Two corners of a toy quadcopter need a propeller that turns anticlockwise seen from above; the other two corners turn the other way, on the same seat. It should lift 0.27 N at 4,500 rpm and 0.47 N at 6,000. Heights are from the top of the driving seat, which is 3.9 mm across there, 4.2 mm at its foot 12.6 mm lower, and has one flat, 1.6 mm from the axis at the top and 1.7 mm at the foot. A 1.4 x 6 mm screw with a 2.7 mm head goes into its top.

A guard rail stands at 69.1 mm radius. The guard's spokes lie 12.5 mm or more down as far as 50 mm out, then climb to 7 mm down at 62 mm. The blades will hit furniture, and buyers fit spares themselves, guided by one raised pip on the right arms. Yearly need: 200,000.

Lift at low speed asks for a large disc, so the two blades reach 62 mm and leave 7 mm to the rail. The blade's slope falls from about 29 degrees at the root to 12 at the tip, because the tip moves faster for the same climb. It is widest near the hub, where the steep blade still stays well above the spokes.

Polypropylene fills a thin blade and bends in a crash where a stiffer plastic would snap. The middle of the blade is 1.1 mm thick at the root and 0.7 mm at the tip. Its edges end in lands of about 0.5 mm, which mould fully and are kinder to fingers.

The hub is 6.4 mm across, with a tapered socket and one flat that takes the torque. Its roof rests on the seat's top, and the screw sits in a shallow well. A single raised pip on each blade matches the arm, since the socket alone can't prevent a mix-up.

The part in CadQuery (millimetres):

```python
"""Propeller A. The top of the driving seat is at z = 87.4."""

import math
import cadquery as cq

PLAY = 0.2  # gap between the hub's lower end and the foot of the driving seat
CLEAR_D = 1.6
WELL_D = 3.1
SLEEVE_TOP = 87.4
SEAT_D = 4.3
SEAT_FLAT = 1.8
HUB_D, HUB_LOW, HUB_TOP, HUB_SEAT = 6.4, 75, 89.6, 88.8
BLADE = [(1.2, 2.6, 88.2, 18.5, 10.3), (63, 3.4, 89, 11, 2.3)]
BLADE_PLAN, BLADE_CORNER = [(1.5, 2.2), (62.2, 3), (61.5, -7), (7.5, -14.4), (1.5, -2.2)], 2.5
BLADE_T, CAMBER = (1.1, 0.7), 0.06  # thickness at root and tip
BLADE_EDGE = (0.55, 0.45)  # a land in place of a sharp edge
PIPS = {1: 1, -1: 2}  # by the rotor's hand: so many raised pips on a blade and on its arm pair them
PIP_D = 1
PIP_H = 0.3
PIP_PITCH = 3
BLADE_PIP_X = 12


def post(tip, root, diameter, draft):
    """An upright pin of that diameter at the level tip, growing by the draft down to the level root."""
    height = tip - root
    foot = diameter / 2 + height * math.tan(math.radians(draft))
    return cq.Workplane(obj=cq.Solid.makeCone(foot, diameter / 2, height, cq.Vector(0, 0, root), cq.Vector(0, 0, 1)))


def pip(point, normal):
    """A low raised dot, rooted a little under the face at that point."""
    root = 0.25
    return cq.Workplane(
        obj=cq.Solid.makeCone(PIP_D / 2 + PIP_H + root, PIP_D / 2, PIP_H + root, point - normal * root, normal)
    )


def driving_seat(play):
    """The tapered seat with one flat that drives the propeller; without play, the socket for it."""
    flat = cq.Plane(
        origin=(SEAT_FLAT - play / 2, 0, HUB_LOW), xDir=(0, 1, 0), normal=(1, 0, math.tan(math.radians(0.6)))
    )
    return post(SLEEVE_TOP, HUB_LOW - PLAY - 0.1, SEAT_D - 0.25 - play, 0.6).cut(
        cq.Workplane(flat).rect(40, 40).extrude(5)
    )


def blade_line(row, hand, lift=0.0, crown=0.0):
    """Front edge, middle and back edge of a section of the blade's sheet; hand 1 turns anticlockwise."""
    radius, lead, high, chord, drop = row
    steep = math.hypot(1, drop / chord)
    return [
        cq.Vector(
            radius,
            hand * (lead - chord * t),
            high - drop * t + steep * (lift + (t == 0.5) * (CAMBER * chord + crown)),
        )
        for t in (0, 0.5, 1)
    ]


hand = 1

sections = []
for row, edge, thick in zip(BLADE, BLADE_EDGE, BLADE_T):
    over, under = (blade_line(row, hand, way * edge / 2, way * (thick - edge) / 2) for way in (1, -1))
    sections.append(
        cq.Wire.assembleEdges(
            [
                cq.Edge.makeThreePointArc(*over),
                cq.Edge.makeLine(over[2], under[2]),
                cq.Edge.makeThreePointArc(*under[::-1]),
                cq.Edge.makeLine(under[0], over[0]),
            ]
        )
    )

plan = (
    cq.Workplane("XY", origin=(0, 0, HUB_LOW))
    .polyline([(x, hand * y) for x, y in BLADE_PLAN])
    .close()
    .extrude(HUB_TOP - HUB_LOW + 2)
    .edges("|Z")
    .filter(lambda corner: corner.Center().x > HUB_D)
    .fillet(BLADE_CORNER)
)
blade = cq.Workplane(obj=cq.Solid.makeLoft(sections, True)).intersect(plan)
for x in (BLADE_PIP_X + k * PIP_PITCH for k in range(PIPS[hand])):
    y = -hand * HUB_D / 2
    upright = cq.Edge.makeLine(cq.Vector(x, y, HUB_LOW), cq.Vector(x, y, HUB_TOP + 2))
    hit = max(upright.intersect(blade.val()).Vertices(), key=lambda v: v.Z)
    face = min(blade.faces().vals(), key=lambda f: f.distance(hit))
    blade = blade.union(pip(hit.Center(), face.normalAt(hit.Center()).normalized()))

hub_r = (HUB_D - 0.3) / 2 + (HUB_TOP - 3 - HUB_LOW) * math.tan(math.radians(0.74))
prop = (
    cq.Workplane("XZ")
    .polyline(
        [
            (0, HUB_LOW),
            ((HUB_D - 0.3) / 2, HUB_LOW),
            (hub_r, HUB_TOP - 3),
            (hub_r, HUB_TOP - 0.4),
            (hub_r - 0.4, HUB_TOP),
            (0, HUB_TOP),
        ]
    )
    .close()
    .revolve(360, (0, 0, 0), (0, 1, 0))
    .union(blade)
    .union(blade.rotate((0, 0, 0), (0, 0, 1), 180))
    .cut(driving_seat(0))
    .cut(post(HUB_LOW + 0.9, HUB_LOW, SEAT_D - 1.1, 45))
    .copyWorkplane(cq.Workplane("XY", origin=(0, 0, HUB_TOP)))
    .pushPoints([(0, 0)])
    .cboreHole(CLEAR_D, WELL_D, HUB_TOP - HUB_SEAT)
)

result = prop
```
